A folding two-blade propeller holds its blades between a hub and a lower plate. The plate is wanted here, 1,600 a year.

- Datum: rotor axis, x through both blade pivots.
- Hub: a 24 mm boss bears on the plate, with four M3 screws at radius 8.5 mm, 45° from x.
- Pivots: 5 mm shoulder screws at x ±22 mm. Close bores in the hub place them, and the plate mustn't fight those bores.
- Blade roots are 18 mm wide. A 10 mm friction washer lies between each root and the plate.
- At 5,500 rpm each blade, about 20 g with its centre 122 mm out, pulls outward with 800 N.
- The shoulder screws leave 3 mm for the plate's thickness. The 1 mm of shoulder next to the head is relieved and doesn't guide.
- Rain and dust.

The plate supports the far end of each pivot screw, so that the screw isn't a cantilever under 800 N. It is flat and 3 mm thick, so I cut it from 6061-T6 sheet, finish the pivot holes in a jig and anodise it.

The outline follows the load: an 18 mm strip with round ends over the pivots, widened to 25 mm round the hub's boss, with 8 mm fillets between.

The pivot holes are 5.1 mm. That leaves 0.1 mm of play, so the hub's bores alone place the screws.

The weakest section is beside a pivot hole: (18 − 5.1) × 3 = 39 mm². Even if the plate took a blade's whole pull, that makes 21 MPa, with 80 MPa of bearing pressure on the 2 mm of the hole that the shoulder touches. Four 3.4 mm holes take the M3 screws, and the middle has an 8 mm hole.

The part in CadQuery (millimetres):

```python
"""Hub plate."""

import cadquery as cq

CLEAR = {2: 2.4, 2.5: 2.9, 3: 3.4, 4: 4.5}
HUB_D = 24
HUB_PLATE_T = 3
HUB_SCREW_R = 8.5
BLADE_PIVOT = 22
BLADE_EYE = 18
BLADE_PIN = 5
PLATE_EYE = BLADE_PIN + 0.1  # the hub alone places the pivot screws

hub = cq.Workplane("XY").circle(HUB_D / 2 + 0.5).extrude(HUB_PLATE_T)

plate = (
    cq.Workplane("XY")
    .slot2D(2 * BLADE_PIVOT + BLADE_EYE, BLADE_EYE)
    .extrude(HUB_PLATE_T)
    .union(hub)
    .edges("|Z")
    .filter(lambda e: 1 < abs(e.Center().x) < HUB_D / 2)
    .fillet(8)
)

plate = (
    plate.faces(">Z")
    .workplane(origin=(0, 0, HUB_PLATE_T))
    .hole(2 * 4)
    .polarArray(HUB_SCREW_R, 45, 360, 4)
    .hole(CLEAR[3])
    .pushPoints([(-BLADE_PIVOT, 0), (BLADE_PIVOT, 0)])
    .hole(PLATE_EYE)
)

result = plate
```
